Design the arm that joins a quadcopter's hub to one motor. Distances run outward from the hub's centre, along the arm.

- Two split clamps, bored 22 mm and 10 mm long, hold it at 52 and 87 mm. Each is closed by two M3 bolts at up to 1.5 kN apiece.
- A vertical lock bolt crosses the arm at 87 mm inside a bonded sleeve of 5 mm outside diameter.
- The motor's seat grips the arm from 310 to 324 mm, also at 22 mm. A 2.5 mm pin enters from above at 317 mm and keeps the motor upright.
- The motor stands at 350 mm and pulls up with 18 N.
- Two 3 mm supply leads and a 1.2 mm signal lead run along the arm, protected from outside.
- A connector occupies the space up to 37 mm.
- The shop's saw can't cut carbon fibre. 400 a year.

Leads inside and round clamps outside call for a tube. With carbon ruled out by the saw, I take drawn aluminium, 22 mm outside with a 0.7 mm wall, sawn to 280 mm. It starts at 44 mm, clear of the connector, and ends flush with the motor's seat. A rubber liner pressed into each end keeps the leads off the sawn edge.

Thrust is the mild case: 18 N at 263 mm from the outer clamp lifts the motor 0.6 mm and gives about 27 MPa at the lock hole. The clamps are harsher. One bolt's 1.5 kN on a wall 0.7 mm thick and 10 mm long is 214 MPa. In the outer clamp the lock hole leaves only 4.95 mm of that length, which makes it 433 MPa. 6061-T6 yields near 240 MPa and would give way there, so the tube is 7075-T6 at about 460 MPa. That leaves only 6%, so the outer clamp's bolts are to be tightened to 1 kN at most. The stress is then 289 MPa, and their 2 kN is still far above the 153 N that thrust puts on this clamp.

Both holes are drilled in a jig, so that hub and motor stay in line. The 5.05 mm hole for the sleeve goes through both walls, 43 mm from the inner end. The 2.55 mm pin hole pierces only the top wall, at 273 mm. The tube is anodised.

The part in CadQuery (millimetres):

```python
"""Arm tube. x runs outward from its inner end, 44 mm from the hub's centre, and z is up. SADDLE_END and SEAT_PIN_X are measured from the motor's axis."""

import cadquery as cq

MOTOR_R = 350
ARM_D, TUBE_WALL, ARM_ROOT_R, ARM_L = 22, 0.7, 44, 280
CLAMP_RS = (52, 87)  # the inner and the outer clamp, from the hub's centre
LOCK_SLEEVE_D = 5
SADDLE_END = ARM_ROOT_R + ARM_L - MOTOR_R
SADDLE_L = 14
SEAT_PIN_X = SADDLE_END - SADDLE_L / 2
DOWEL_D = 2.5

tube = (
    cq.Workplane("YZ")
    .circle(ARM_D / 2)
    .circle(ARM_D / 2 - TUBE_WALL)
    .extrude(ARM_L)
    .copyWorkplane(cq.Workplane("XY", origin=(0, 0, ARM_D / 2)))
    .pushPoints([(CLAMP_RS[1] - ARM_ROOT_R, 0)])
    .hole(LOCK_SLEEVE_D + 0.05)  # for the sleeve of the bolt that stops it twisting
    .pushPoints([(MOTOR_R + SEAT_PIN_X - ARM_ROOT_R, 0)])
    .hole(DOWEL_D + 0.05, ARM_D / 2)  # for the pin that holds the motor upright
)

result = tube
```
